Close the blind end of a sealed lamp on a car wash. The lamp is a polycarbonate tube, 120 mm outside and 982 long, whose mouth is bored to 116 mm for a depth of 18; an aluminium bar on its axis carries the LEDs and ends 15 mm inside the mouth, with an M6 thread in its end. The screw for it comes with a sealing washer, 25 mm across and 2.5 thick, with a bonded EPDM face. Spray and detergent hit the lamp all day, and it warms up in use, when the tube grows more than the bar does. Yearly need: 400.

Tube and bar differ by about 0.04 mm per degree over this length, so a lid clamped on the tube's end face would squeeze it or lift off. This one is drawn against the bar by a central screw and seals on the bore instead. Its plug is 16 mm long, which leaves 1 mm between flange and tube; with the same at the other end that covers about 50 degrees of warming.

An O-ring of 112 × 2.5 sits in a groove with a 112 mm floor. In the 116 mm bore it has 2 mm of height, a squeeze of 20 %. The plug is 115.6 mm, so it slides in freely, and a 126 mm flange covers the tube's edge. The screw passes through a 6.6 mm hole, which the sealing washer under its head closes against the lid's outer face.

PVC doesn't corrode in detergent. The lid is round throughout, so it is turned from rod; 400 a year don't call for a mould.

CAD program (build123d, mm):

```python
"""Front lid."""

from build123d import *

LIGHT_D = 120
LID_D = 126
LID_FLANGE = 8
LID_T = 24
TUBE_SEAT = 116


def stepped(start, *steps, edge=0.5, bore=False):
    """The line (diameter, z) of a turned face from steps (diameter, end), with its edges chamfered."""
    line, way = [], -1 if bore else 1
    for k, (d, end) in enumerate(steps):
        for z, other, inward in ((start, k - 1, 1), (end, k + 1, -1)):
            proud = not 0 <= other < len(steps) or way * (d - steps[other][0]) > 2 * edge
            line += [(d - way * 2 * edge, z), (d, z + inward * edge)][::inward] if proud else [(d, z)]
        start = end
    return line


def half_section(outside, inside=None, grooves=()):
    """The section of a turned piece; grooves are (floor diameter, mouth diameter, from, to), with the run of sloped flanks if they have any."""
    inside = inside or [(0, outside[0][1]), (0, outside[-1][1])]
    with BuildSketch(Plane.XZ) as section:
        Polygon(*[(d / 2, z) for d, z in [*outside, *inside[::-1]]], align=None)
        for floor, mouth, z0, z1, *run in grooves:
            corners = [(floor / 2, z0), (mouth / 2, z0 - sum(run)), (mouth / 2, z1 + sum(run)), (floor / 2, z1)]
            Polygon(*corners[::1 if mouth > floor else -1], align=None, mode=Mode.SUBTRACT)
    return section.sketch


ORING_GROOVE = 3.3
ORING_DEPTH = 2
LID_RING = 7
LID = (stepped(0, (TUBE_SEAT - 0.4, LID_T - LID_FLANGE), (LID_D, LID_T), edge=1), [(6.6, 0), (6.6, LID_T)],
       [(TUBE_SEAT - 2 * ORING_DEPTH, LIGHT_D, LID_RING - ORING_GROOVE / 2, LID_RING + ORING_GROOVE / 2)])

with BuildPart() as lid:
    revolve(half_section(*LID), Axis.Z)

result = lid.part
```
